- Keeps an M8 bolt from touching the steel plate that it clamps, so that no welding current enters a robot arm.
- The plate is 6 mm thick, with a 12 mm hole. An insulating ring lies on its far side.
- Under the bolt head is a steel washer, 24 mm across. It must not touch the plate.
- Tightened to 10 Nm, the bolt pulls with about 6 kN, and must stay tight.
- Up to 113 V; dust and damp of a welding shop.
- Six per cart: 1,800 a year.

The bolt's whole force passes through this part, so creep decides the material. A soft thermoplastic would let the bolt slacken; phenolic laminate insulates and holds its thickness. It is turned from rod.

A 24 mm collar, 3 mm thick, carries the washer. Its 0.3 mm chamfer leaves a face 23.4 mm across. Round the 12 mm hole this bears on about 317 mm², so 6 kN gives 19 MPa.

The sleeve is 11.8 mm outside and 8.5 mm inside, which leaves a 1.65 mm wall between bolt and plate. It is 5.5 mm long and ends 0.5 mm short of the plate's far face. Otherwise it could meet the insulating ring and take the clamping force instead of the collar.

The part in FreeCAD (millimetres):

```python
"""Insulating bush."""

import FreeCAD as App
import Part
from FreeCAD import Vector

PLATE_T = 6
BUSH_D = 12
BUSH_COLLAR_D = 24
BUSH_COLLAR_T = 3

lead = 0.3
bore_r = 8.5 / 2
body_r = (BUSH_D - 0.2) / 2
collar_r = BUSH_COLLAR_D / 2
bottom = 0.5 - PLATE_T

# Half section in the XZ plane, with a chamfer of lead on each outside corner
profile = Part.makePolygon([
    Vector(bore_r, 0, bottom + lead),
    Vector(bore_r + lead, 0, bottom),
    Vector(body_r - lead, 0, bottom),
    Vector(body_r, 0, bottom + lead),
    Vector(body_r, 0, 0),
    Vector(collar_r - lead, 0, 0),
    Vector(collar_r, 0, lead),
    Vector(collar_r, 0, BUSH_COLLAR_T - lead),
    Vector(collar_r - lead, 0, BUSH_COLLAR_T),
    Vector(bore_r + lead, 0, BUSH_COLLAR_T),
    Vector(bore_r, 0, BUSH_COLLAR_T - lead),
    Vector(bore_r, 0, bottom + lead),
])

bush = Part.Face(profile).revolve(Vector(0, 0, 0), Vector(0, 0, 1), 360)

result = bush
Part.show(result)
```
